Design the rear panel of a toy robot's battery backpack. A child must be able to work the switch through it, but not knock it by accident when the robot is laid on its back.

Datum: the middle plane and the motor shaft's height, in mm.

- Side walls: 3 thick, outer faces at ±21.4, each with a tab 12 high at height 29.4.
- Floor: 3 thick, underside at -16, with a tab 10 wide in the middle.
- Lid: its top is at 66, and it ends just in front of this panel.
- Battery holder: 35 wide, from -13 to 54, lying against the panel's inner face. Its slide knob stands out 1.7 and is 4.8 wide and 3.4 high. It is at height 48 and moves 3 sideways about the middle.

The panel is pressed on by hand, without glue. The switch takes about 2 N. Expect 10,000 a year and a new decoration each season.

Thickness protects the switch here. With 3 mm plywood, the knob's 1.7 mm leaves it 1.3 mm below the outer face, so a table can't push it. A window of 28 x 10 mm gives a fingertip room to reach in and slide it.

The panel is 42.8 mm wide, flush with the side walls, and 82 mm tall, from the floor's underside to the lid's top. It therefore covers the floor's rear edge and most of the lid's. Notches 3 mm deep take the side tabs and the floor's tab. Their lengths are nominal, and the slightly oversize tabs grip them.

I laser-cut it from birch plywood, so a new season's pattern is only a new file. The present one has two cross slots, three stars and a pair of jets with small holes. The outer corners are rounded to 2.5 mm for the hand that lifts the robot here.

CAD program (FreeCAD, mm):

```python
"""Pack rear."""

from math import cos, radians, sin

import FreeCAD as App
import Part
from FreeCAD import Vector

T = 3  # birch plywood, sanded to within 0.05; each batch is gauged and T set to it, so that the notches' depth follows the sheet
PACK_W = 42.8
PACK_BOTTOM = -16
PACK_TOP = 66
PACK_FINGER_Z, PACK_FINGER, PACK_TAB, PACK_R = 29.4, 12, 10, 2.5
SWITCH_WINDOW_Z, SWITCH_WINDOW_W, SWITCH_WINDOW_H, SWITCH_WINDOW_R = 49.2, 28, 10, 1.5
REAR_SLOTS, REAR_SLOT_W = ((35.6, 10.8), (28.2, 18)), 3.8  # height, length
REAR_STARS = ((16.6, 5.3), (6, 4.2), (-4, 3.6))  # height, radius
JET_Y, JET_Z, JET_L, JET_W, JET_HOLE_PITCH, JET_HOLE_D = 11.2, 5.6, 12.2, 2.2, 19.6, 2.6


def polar(radius, angle, centre=(0, 0)):
    return (centre[0] + radius * cos(radians(angle)), centre[1] + radius * sin(radians(angle)))


def block(x, y, width, height):
    return Part.makeBox(width, height, T, Vector(x - width / 2, y - height / 2, -T / 2))


def rounded_block(x, y, width, height, radius):
    box = block(x, y, width, height)
    return box.makeFillet(radius, [e for e in box.Edges if e.BoundBox.ZLength > T / 2])


def slot(x, y, length, width, rotation=0):
    r = width / 2
    a = length / 2 - r
    z = -T / 2
    wire = Part.Wire([
        Part.LineSegment(Vector(-a, -r, z), Vector(a, -r, z)).toShape(),
        Part.Arc(Vector(a, -r, z), Vector(a + r, 0, z), Vector(a, r, z)).toShape(),
        Part.LineSegment(Vector(a, r, z), Vector(-a, r, z)).toShape(),
        Part.Arc(Vector(-a, r, z), Vector(-a - r, 0, z), Vector(-a, -r, z)).toShape(),
    ])
    solid = Part.Face(wire).extrude(Vector(0, 0, T))
    solid.rotate(Vector(0, 0, 0), Vector(0, 0, 1), rotation)
    solid.translate(Vector(x, y, 0))
    return solid


def cut_star(shape, z, radius):
    points = [Vector(*polar(radius * (0.4 if k % 2 else 1), 90 + 36 * k, (0, z)), -T / 2) for k in range(10)]
    star = Part.Face(Part.makePolygon(points + points[:1]))
    return shape.cut(star.extrude(Vector(0, 0, T)))


rear = rounded_block(0, (PACK_TOP + PACK_BOTTOM) / 2, PACK_W, PACK_TOP - PACK_BOTTOM, PACK_R)
for x in (-PACK_W / 2, PACK_W / 2):
    rear = rear.cut(block(x, PACK_FINGER_Z, 2 * T, PACK_FINGER))
rear = rear.cut(block(0, PACK_BOTTOM, PACK_TAB, 2 * T))
rear = rear.cut(rounded_block(0, SWITCH_WINDOW_Z, SWITCH_WINDOW_W, SWITCH_WINDOW_H, SWITCH_WINDOW_R))
for z, length in REAR_SLOTS:
    rear = rear.cut(slot(0, z, length, REAR_SLOT_W))
for z, radius in REAR_STARS:
    rear = cut_star(rear, z, radius)
for y in (-JET_Y, JET_Y):
    rear = rear.cut(slot(y, JET_Z, JET_L, JET_W, rotation=90))
    for z in (JET_Z - JET_HOLE_PITCH / 2, JET_Z + JET_HOLE_PITCH / 2):
        rear = rear.cut(Part.makeCylinder(JET_HOLE_D / 2, T, Vector(y, z, -T / 2)))

result = rear
Part.show(result)
```
